- White case of a desk voice gadget; carries everything. 20,000 a year. Within 55 mm each way; no joints or screws in front. Tools: two slides at most.
- Datum: ball's centre, 23.5 mm above the desk. z follows the screen's normal, 30° above level; y runs up the face.
- Window: 43.5 × 1.5, front at z 10.4; everything inside enters there. 30 N push.
- Main board: 40 across, underside z 0; screws 2.2 × 13 at radius 17.3, 0/172/295°; 1.4 pin holes at radius 17.7, 30/150°.
- Window frame: 43.4 across, underside z 4.8.
- Display panel: bonded behind the window; its ledge at six o'clock is 11.7 wide and ends at y −20.3.
- Speaker: 20 × 5.5, firing rearward, 8° up.
- USB-C mouth: 18.5 behind centre, 10 above desk, falling 10°; 20 N. Its board is 14 wide; clamp screws at x ±10.8, y −6, clamp underside z −7.6.
- Button: 4 across, 5.4 flange seated at x −20.9, y −3, z −1.
- Microphone duct: 5.4 × 1.4, at six o'clock, z 4.1.
- Foot pad: 17 × 0.8.

With no joint allowed in front and every inner part entering by the window, the case is one ABS moulding: a 50 mm ball cut at z 10.4. Its core must leave through the face, so the bore has 1° of draft and turns spherical only behind the equator. That makes the wall 2.6 mm at the rear and 3.25 mm at the equator, where the mould parts.

The five screw bosses stand off the wall and are cored down into it, which avoids thick roots. Under the holes 1.8 mm is left, but only 1.2 mm at the 295° screw, where the foot pad's recess lies below. Each keeps 4.8 mm of full thread. Two ribs carry the board's pins, and four more rests hold up the frame between its screws.

The slides form the microphone slot and the button's hole. The 19 grille holes of 1.3 mm run along the draw, so they need none. The plug's relief is open below for the same reason. A 1.1 mm wall at the port stops the socket's board when the plug is pulled.

CAD program (FreeCAD, mm):

```python
"""Shell."""

import FreeCAD as App
import Part
from FreeCAD import Vector
from math import acos, cos, degrees, hypot, radians, sin, sqrt, tan

BALL_R = 25
CENTRE_H = 23.5
TILT = 30  # the screen's normal above level
FACE_Z = 10.4
RIM_FILLET = 0.3
DRAFT, RIB_DRAFT = 1, 0.6
FIT = 0.15  # play on each side of a part in its moulded seat
LEAD_IN = 0.3
WALL = 2.6  # it grows by a quarter toward the equator
BORE_R = 21.75  # at the equator; the core draws straight out through the face
RIB = 1.2
RELIEF_W, RELIEF_R = 12, 21.55  # in the rim at six o'clock, for the panel's ledge
SLOT_W, SLOT_T, SLOT_Z = 5, 1, 4.1  # microphone inlet
FOOT_H = 0.4
PAD_D, PAD_T = 17, 0.8
FLOOR_H = PAD_T + WALL
RAMP = TILT - 2 * DRAFT  # the steepest slope in the foot's recess that the cavity draws from
WINDOW_T = 1.5
TAPE_T = 0.2
GASKET_T = 0.5
GLASS_T = 1.1
BACKLIGHT_T = 0.5
TAPE_Z = FACE_Z - WINDOW_T - TAPE_T
LCD_TOP_Z = TAPE_Z - GASKET_T
LCD_Z = LCD_TOP_Z - GLASS_T - BACKLIGHT_T
SCREW_D = 2.2
SCREW_L = 13
SCREW_POINT = 1.8
PILOT_D, CLEAR_D, BOSS_D = 1.75, 2.4, 4.4
THREAD_L = 2.2 * SCREW_D  # of full thread in the pilot; above it the boss is cored wider
BOSS_FLOOR = 0.7 * WALL  # what is left under the cored hole, save over the pad's recess
CARRIER_T = 1.4
LCD_FLOAT = 0.4
CARRIER_Z = LCD_Z - LCD_FLOAT - CARRIER_T
PILLAR_R, PILLAR_ANGLES = 17.3, (0, 172, 295)  # their screws stand 10 or more from the antenna
CUP_FLOOR = 1.2
KEY_R, KEY_ANGLE = 20.5, 150
REST_R, REST_W, REST_ANGLES = 20.3, 1.4, (70, 110, 204, 240)  # they bear a push on the window between the pillars
BOARD_T = 1
BOARD_Z = 0
BOARD_TOP_Z = BOARD_Z + BOARD_T
PIN_R = 17.7
PIN_ANGLES = (30, 150)
PIN_D = 1.2
SPEAKER_RISE = 8  # degrees above level
SPEAKER_D = 20
SEAT_OUT, SEAT_BORE, SEAT_RIB = 20, 16, 3.2
GRILLE_D, GRILLE_PITCH, GRILLE_RINGS = 1.3, 2.6, 2
PORT_H, PORT_Y = 10, 18.5  # the middle of the socket's mouth
PORT_DROP = 10  # degrees by which the plug falls to the rear
USB_CENTRE = 1.68
PORT_HOLE, PORT_RELIEF, PORT_WALL = (9.4, 3.7, 1.2), (13, 7), 1.1
PORT_BOARD_H = PORT_H + USB_CENTRE
PORT_BOARD_W, PORT_BOARD_FRONT, PORT_BOARD_REAR = 14, 2, PORT_Y - PORT_WALL
RAIL_X, GUIDE_L, GUIDE_PLAY = 5.7, 2, 0.2
CLAMP_X = 10.8
CLAMP_T = 3
SLOT_DEPTH, SPIGOT_L = 1.1, 0.7  # so deep it takes the board's edge, and the tops of its two bosses
BUTTON_X, BUTTON_Y, BUTTON_Z = -20.9, -3, BOARD_Z - 1  # the middle of its seat, about the screen's normal
BUTTON_D = 4
FLANGE_D = 5.4
FLANGE_T = 0.8
BUTTON_GAP = 0.25
PIP_GIVE = 0.4  # once the switch has closed, the pip gives so far, at about 6 N, and the flange lands on the board's edge
DIMPLE_R, DIMPLE_DEPTH = 16, 1.2  # for the fingertip
SWITCH_TRAVEL = 0.2
BUTTON_TRAVEL = BUTTON_GAP + SWITCH_TRAVEL + PIP_GIVE
BUTTON_STOP_X = BUTTON_X + FLANGE_T + BUTTON_TRAVEL
X, Z = Vector(1, 0, 0), Vector(0, 0, 1)
HEAD = App.Placement(Vector(0, 0, CENTRE_H), App.Rotation(X, 90 - TILT))  # places what is built about the screen's normal
DECK = App.Placement(Vector(), App.Rotation(X, -PORT_DROP), Vector(0, PORT_Y, PORT_H))  # places what is built about the port
BOARD_EDGE = (HEAD.inverse() * DECK).multVec(Vector(0, PORT_BOARD_FRONT, PORT_BOARD_H + BOARD_T / 2))
CLAMP_Y, CLAMP_Z = BOARD_EDGE.y, BOARD_EDGE.z - SLOT_DEPTH
CLAMP_SCREWS = [(side * CLAMP_X, CLAMP_Y) for side in (-1, 1)]


def in_shell(plane):
    """A plane given on the desk, in the shell's own coordinates."""
    return HEAD.inverse() * plane


def level(height):
    """A level plane, facing up."""
    return App.Placement(Vector(0, 0, height), App.Rotation())


def on_deck(plane):
    """A plane given on the port's deck, as it lies on the desk."""
    return DECK * plane


def facing(origin, x_dir, z_dir):
    """A plane through a point, given by its x and its normal."""
    return App.Placement(origin, App.Rotation(x_dir, z_dir.cross(x_dir), z_dir, "ZXY"))


def rearward(y, height, x=0):
    """A plane across the plug's axis, facing the rear; its own y points up, its own x to the left."""
    return on_deck(facing(Vector(x, y, height), Vector(-1, 0, 0), Vector(0, 1, 0)))


def speaker_plane(out):
    """A plane across the speaker's axis, facing outward."""
    axis = Vector(0, cos(radians(SPEAKER_RISE)), sin(radians(SPEAKER_RISE)))
    return facing(Vector(0, 0, CENTRE_H) + axis * out, Vector(-1, 0, 0), axis)


def polar(radius, angle):
    return radius * cos(radians(angle)), radius * sin(radians(angle))


def lean(height, angle=DRAFT):
    """How far a drafted wall moves over a height."""
    return height * tan(radians(angle))


def above(plane):
    """A block that fills the space on the upper side of a plane."""
    size = 4 * BALL_R
    block = Part.makeBox(size, size, size, Vector(-size / 2, -size / 2, 0))
    return block.transformed(plane.toMatrix())


def rectangle(x, y, length, width):
    """The corners of a rectangle, counterclockwise from its lowest."""
    return [Vector(x, y, 0), Vector(x + length, y, 0), Vector(x + length, y + width, 0), Vector(x, y + width, 0)]


def side_normals(points):
    """For each corner of a counterclockwise outline, the outward normals of the sides before and after it."""
    normals = [(b - a).normalize().cross(Z) for a, b in zip(points[-1:] + points[:-1], points)]
    return list(zip(normals, normals[1:] + normals[:1]))


def drafted_block(points, height, angle):
    """A block on a right-angled outline, which widens over its height."""
    move = lean(abs(height), angle)
    end = [p + (before + after) * move + Vector(0, 0, height) for p, (before, after) in zip(points, side_normals(points))]
    return Part.makeLoft([Part.makePolygon(points + points[:1]), Part.makePolygon(end + end[:1])], True, True)


def rounded_wire(centres, radius):
    """An outline with round corners about the given centres."""
    edges = []
    for p, q, (before, after) in zip(centres, centres[1:] + centres[:1], side_normals(centres)):
        middle = Z.cross(before - after).normalize()
        edges.append(Part.Arc(p + before * radius, p + middle * radius, p + after * radius).toShape())
        edges.append(Part.LineSegment(p + after * radius, q + after * radius).toShape())
    return Part.Wire(edges)


def drafted_round(centres, radius, height, angle):
    """A block with round corners, which widens over its height."""
    end = rounded_wire(centres, radius + lean(abs(height), angle))
    end.translate(Vector(0, 0, height))
    return Part.makeLoft([rounded_wire(centres, radius), end], True, True)


def shell_skin():
    """The ball, less the slices for its face and its foot."""
    skin = Part.makeSphere(BALL_R).cut(above(level(FACE_Z))).Solids[0]
    face = [f for f in skin.Faces if isinstance(f.Surface, Part.Plane)][0]
    skin = skin.makeFillet(RIM_FILLET, face.Edges)
    return skin.common(above(in_shell(level(FOOT_H))))


def rear_block(x, width, y, top, corner=0):
    """A block on the port's deck, from y to the rear and from top down; its flanks lean, so that the mould draws."""
    foot = width / 2 + lean(top + WALL, 3 * DRAFT)
    section = Part.makePolygon([Vector(-foot, -WALL, 0), Vector(foot, -WALL, 0), Vector(width / 2, top, 0),
                                Vector(-width / 2, top, 0), Vector(-foot, -WALL, 0)])
    block = Part.Face(section).extrude(Vector(0, 0, BALL_R))
    if corner:
        edges = [e for e in block.Edges
                 if abs(e.CenterOfMass.y - top) < 1e-4 and abs(e.CenterOfMass.z - BALL_R / 2) < 1e-4]
        block = block.makeFillet(corner, edges)
    return block.transformed(in_shell(rearward(y, 0, x)).toMatrix())


def wall_rib(angle, radius, top, width, aside=0):
    """A rib along the draw, which runs at an angle from a radius out into the wall."""
    rib = drafted_block(rectangle(radius, aside - width / 2, BALL_R - radius, width), -BALL_R, RIB_DRAFT)
    return rib.transformed(App.Placement(Vector(0, 0, top), App.Rotation(Z, angle)).toMatrix())


def port_rails():
    """Two rails under the port board, each tied to one of the clamp's bosses."""
    x, y = RAIL_X - RIB / 2, CLAMP_Y - RIB / 2
    end = x + CLAMP_X - RAIL_X
    outline = [Vector(x, y, 0), Vector(end, y, 0), Vector(end, y + RIB, 0), Vector(x + RIB, y + RIB, 0),
               Vector(x + RIB, y + BALL_R / 2, 0), Vector(x, y + BALL_R / 2, 0)]
    rail = drafted_block(outline, -BALL_R, RIB_DRAFT).translated(Vector(0, 0, CLAMP_Z - FIT))
    rail = rail.cut(above(in_shell(on_deck(level(PORT_BOARD_H)))))
    return rail.fuse(rail.mirror(Vector(), X))


def boss_hole(x, y, top, head):
    """A boss is cored down to the wall: wide for the shank of the screw whose head bears at z = head, then as its pilot."""
    step = head - SCREW_L + SCREW_POINT + THREAD_L
    floor = -sqrt((BALL_R - BOSS_FLOOR) ** 2 - (hypot(x, y) + PILOT_D / 2) ** 2)
    r, taper = PILOT_D / 2, lean(THREAD_L / 2, RIB_DRAFT)
    points = [(0, top), (0, floor), (r + taper - lean(step - floor, RIB_DRAFT), floor), (r + taper, step),
              (CLEAR_D / 2 - lean(top - step, RIB_DRAFT), step + LEAD_IN), (CLEAR_D / 2, top), (0, top)]
    profile = Part.Face(Part.makePolygon([Vector(px, 0, pz) for px, pz in points]))
    return profile.revolve(Vector(), Z, 360).translated(Vector(x, y, 0))


def speaker_chamber():
    """The cone between the speaker's seat and the grille."""
    depth = BALL_R - SEAT_OUT
    chamber = Part.makeCone(SEAT_BORE / 2, SEAT_BORE / 2 - lean(depth, 45), depth)
    chamber = chamber.transformed(in_shell(speaker_plane(SEAT_OUT)).toMatrix())
    return chamber.common(Part.makeSphere(BALL_R - WALL))


def shell_room():
    """The room inside the shell, with all that stands in it"""
    knee = DRAFT + degrees(acos(BORE_R * cos(radians(DRAFT)) / (BALL_R - WALL)))
    top = FACE_Z + 1
    bosses = [(*polar(PILLAR_R, angle), BOARD_Z, BOARD_TOP_Z + CUP_FLOOR) for angle in PILLAR_ANGLES]
    bosses += [(x, y, CLAMP_Z + SPIGOT_L, CLAMP_Z + CLAMP_T) for x, y in CLAMP_SCREWS]

    # drafted bore and spherical back
    knee_x, knee_z = polar(BALL_R - WALL, -knee)
    back_x, back_z = polar(BALL_R - WALL, -(90 + knee) / 2)
    points = [Vector(0, 0, WALL - BALL_R), Vector(0, 0, top), Vector(BORE_R + lean(top), 0, top), Vector(knee_x, 0, knee_z)]
    edges = [Part.LineSegment(a, b).toShape() for a, b in zip(points, points[1:])]
    edges.append(Part.Arc(points[-1], Vector(back_x, 0, back_z), points[0]).toShape())
    room = Part.Face(Part.Wire(edges)).revolve(Vector(), Z, 360)
    room = room.common(above(in_shell(level(FLOOR_H))))

    # relief for the panel's ledge
    corner = 0.5
    centres = rectangle(corner - RELIEF_W / 2, corner - RELIEF_R, RELIEF_W - 2 * corner, RELIEF_R - 2 * corner)
    relief = drafted_round(centres, corner, CARRIER_Z - top, -DRAFT)
    room = room.fuse(relief.translated(Vector(0, 0, top)))

    # three pillars under the main board and two bosses for the clamp stand off the wall
    for x, y, height, _ in bosses:
        room = room.cut(Part.makeCone(BOSS_D / 2, BOSS_D / 2 + lean(BALL_R, RIB_DRAFT), BALL_R,
                                      Vector(x, y, height), Vector(0, 0, -1)))
    for angle in PILLAR_ANGLES:
        room = room.cut(wall_rib(angle, PILLAR_R, BOARD_Z - 2 * LEAD_IN, RIB))

    # two ribs with pins locate the main board; four rests and a key take the carrier
    for angle in PIN_ANGLES:
        x, y = polar(PIN_R, angle)
        room = room.cut(wall_rib(angle, PIN_R - PIN_D, BOARD_Z, REST_W))
        room = room.cut(Part.makeCylinder(PIN_D / 2, BOARD_T, Vector(x, y, BOARD_Z)))
        room = room.cut(Part.makeCone(PIN_D / 2, PIN_D / 2 - LEAD_IN, 2 * LEAD_IN, Vector(x, y, BOARD_TOP_Z)))
    for angle in REST_ANGLES:
        room = room.cut(wall_rib(angle, REST_R, CARRIER_Z, REST_W))
    room = room.cut(wall_rib(KEY_ANGLE, KEY_R, LCD_TOP_Z, RIB))

    # speaker seat with its front chamber, two ribs beside it and a rest below
    seat = Part.makeCylinder(SPEAKER_D, BALL_R - SEAT_OUT)
    room = room.cut(seat.transformed(in_shell(speaker_plane(SEAT_OUT)).toMatrix()))
    room = room.fuse(speaker_chamber())
    for side in (-1, 1):
        x = side * (SPEAKER_D + RIB + 3 * FIT) / 2
        rib = drafted_block(rectangle(x - RIB / 2, -SPEAKER_D, RIB, 2 * SPEAKER_D), 2 * SEAT_RIB, 1.3 * DRAFT)
        room = room.cut(rib.transformed(in_shell(speaker_plane(SEAT_OUT - SEAT_RIB)).toMatrix()))
    rest = drafted_block(rectangle(-RIB / 2, -SPEAKER_D / 2 - FIT - SEAT_RIB, RIB, SEAT_RIB), 2 * SEAT_RIB, 1.3 * DRAFT)
    room = room.cut(rest.transformed(in_shell(speaker_plane(SEAT_OUT - SEAT_RIB / 2)).toMatrix()))

    # the port's wall; rails and guides for the port board
    room = room.cut(rear_block(0, PORT_RELIEF[0] + 2 * RIB, PORT_BOARD_REAR, PORT_H + PORT_RELIEF[1] / 2 + RIB))
    room = room.cut(port_rails())
    for side in (-1, 1):
        room = room.cut(rear_block(side * ((PORT_BOARD_W + RIB) / 2 + GUIDE_PLAY), RIB,
                                   PORT_BOARD_REAR - GUIDE_L, PORT_BOARD_H + BOARD_T))

    # a flat seat for the button's flange, and a rib on which it lies until the main board is in
    reach = FLANGE_D / 2 + FIT
    room = room.cut(wall_rib(180, lean(2 * reach, RIB_DRAFT) - BUTTON_X, BUTTON_Z + reach, 2 * reach, -BUTTON_Y))
    room = room.cut(wall_rib(180, -BUTTON_STOP_X, BUTTON_Z - reach, RIB, -BUTTON_Y))

    for x, y, height, head in bosses:
        room = room.fuse(boss_hole(x, y, height, head))
    return room


def port_hole(depth):
    """The opening for the USB-C socket, from its mouth inward"""
    width, height, corner = PORT_HOLE
    centres = rectangle(corner - width / 2, corner - height / 2, width - 2 * corner, height - 2 * corner)
    hole = Part.Face(rounded_wire(centres, corner)).extrude(Vector(0, 0, -depth))
    return hole.transformed(in_shell(rearward(PORT_Y, PORT_H)).toMatrix())


def outer_hollows():
    """The plug's relief, the grille and the pad's recess, which the cavity forms"""
    slant, rows = radians(TILT + SPEAKER_RISE), range(-GRILLE_RINGS, GRILLE_RINGS + 1)
    grille = [(GRILLE_PITCH * (i + j / 2), (BALL_R - WALL) * sin(slant) + GRILLE_PITCH * j * sin(radians(60)) * cos(slant))
              for i in rows for j in rows if abs(i + j) <= GRILLE_RINGS]
    relief = rear_block(0, PORT_RELIEF[0], PORT_Y, PORT_H + PORT_RELIEF[1] / 2, corner=2)
    r = GRILLE_D / 2 + lean(BALL_R / 4)
    holes = [Part.makeCone(r, r - lean(BALL_R / 2), BALL_R / 2, Vector(x, y, -BALL_R)) for x, y in grille]
    pad_r = PAD_D / 2 + FIT
    pad = Part.makeCone(pad_r, pad_r + lean(PAD_T, 90 - RAMP), PAD_T, Vector(), Vector(0, 0, -1))
    pad = pad.transformed(in_shell(level(PAD_T)).toMatrix())
    return relief.multiFuse(holes + [pad])


def button_opening():
    """The button's guide, and the dimple in which its tip stays within the ball's outline"""
    floor = BALL_R - DIMPLE_DEPTH
    outward = Vector(-sqrt(floor ** 2 - BUTTON_Y ** 2 - BUTTON_Z ** 2), BUTTON_Y, BUTTON_Z).normalize()
    r, length = BUTTON_D / 2 + FIT, BALL_R + BUTTON_X
    guide = Part.makeCone(r, r + lean(length, DRAFT / 2), length,
                          Vector(BUTTON_X + FIT, BUTTON_Y, BUTTON_Z), Vector(-1, 0, 0))
    dimple = Part.makeSphere(DIMPLE_R)
    dimple.Placement = App.Placement(outward * (floor + DIMPLE_R), App.Rotation(Z, 180))
    return guide.fuse(dimple)


def slot_opening():
    """The microphone's inlet under the window."""
    x = (SLOT_W - SLOT_T) / 2
    opening = drafted_round([Vector(-x, 0, 0), Vector(x, 0, 0)], SLOT_T / 2, BALL_R - BORE_R + 3, DRAFT / 2)
    return opening.transformed(App.Placement(Vector(0, 1 - BORE_R, SLOT_Z), App.Rotation(X, 90)).toMatrix())


shell = shell_skin()
shell = shell.cut(shell_room())
shell = shell.cut(outer_hollows())
shell = shell.cut(port_hole(PORT_WALL + WALL))
shell = shell.cut(button_opening())
shell = shell.cut(slot_opening())

result = shell.removeSplitter()
Part.show(result)
```
